- One of two long members in the welded floor frame of a small field robot.
- Datum: the rail's middle and centre line; x along, y outward, heights from the floor sheet it lies on.
- Two cross members, 40 mm square, meet its inner face at x ±300.
- Wheel brackets bolt up from below into steel bushes of 18 mm diameter, 44 mm tall above the floor, at x ±258 and ±342.
- Hoops, battery straps and trays stand on it at a height of 40. They screw into short bushes: 14 mm at x ±158, y 6 and at x ±90, y -8; 12 mm at x ±200 and ±300, y 0.
- Room: the body's wall is at y 26.5, its end at x -384.5.
- Load: 1,150 N at the middle, shocks included, with the wheels 600 apart.
- Wet, muddy surroundings. 50 a year.

The load bends the rail with 1,150 x 0.6 / 4 = 172 N m. Square tube of 40 x 40 x 2 mm has a section modulus of about 3.5 cm³, so the stress is 50 MPa, far below S235's yield. An open channel would do in bending, but not when uneven ground twists the frame. The tube also matches the cross members and gives the required height.

S235 welds to the bushes without trouble. The rail is sawn to 724 mm, which leaves 20 mm beyond the outermost bolts, and is then drilled.

The 18 mm holes go through both walls. Their bushes are welded in and pass the bolts' pull to the whole section, not to one 2 mm wall. The smaller holes pierce only the top wall, so the bottom stays whole there. None lies at the middle, where the bending peaks.

The part in build123d (millimetres):

```python
"""Side rail. z = 0 is the tube's centre line, 20 above the floor sheet."""

from build123d import *

WHEELBASE = 600
TUBE = 40
TUBE_WALL = 2
TUBE_R = 4
RAIL_Y = 168
RAIL_L = 724
BRACKET_BOLTS = [(-42, RAIL_Y), (42, RAIL_Y), (0, 100)]
THREAD_BUSH = (18, 46.5, 23, 40)  # diameter, length, depth of the thread and of its blind hole
RAIL_BUSH = {4: (12, 8), 6: (14, 12)}  # by thread: diameter, length; welded flush into the rails' top
HOOP_X = 158  # the battery lifts out between the hoops, with its plugs
HOOP_SCREW_Y = 174
STRAP_X = 90
STRAP_SCREW_Y = 160  # a driver reaches it through the hatch
MOUNT_X = (200, 300)


def discs(places, diameter, plane=Plane.XY):
    """A pattern of round holes."""
    with BuildSketch(plane, mode=Mode.PRIVATE) as shape:
        with Locations(*places):
            Circle(diameter / 2)
    return shape.sketch


def tube_section(plane):
    with BuildSketch(plane, mode=Mode.PRIVATE) as shape:
        RectangleRounded(TUBE, TUBE, TUBE_R)
        RectangleRounded(TUBE - 2 * TUBE_WALL, TUBE - 2 * TUBE_WALL, TUBE_R - TUBE_WALL, mode=Mode.SUBTRACT)
    return shape.sketch


RAIL_BUSHES = [(end * WHEELBASE / 2 + x, 0) for end in (1, -1) for x, _ in BRACKET_BOLTS[:2]]
RAIL_TOP_BUSHES = {6: [(end * x, y - RAIL_Y) for end in (1, -1) for x, y in ((HOOP_X, HOOP_SCREW_Y), (STRAP_X, STRAP_SCREW_Y))], 4: [(end * x, 0) for end in (1, -1) for x in MOUNT_X]}

with BuildPart() as rail:
    extrude(tube_section(Plane.YZ), RAIL_L / 2, both=True)
    extrude(discs(RAIL_BUSHES, THREAD_BUSH[0]), TUBE, both=True, mode=Mode.SUBTRACT)
    for size, places in RAIL_TOP_BUSHES.items():
        extrude(discs(places, RAIL_BUSH[size][0]), TUBE, mode=Mode.SUBTRACT)

result = rail.part
```
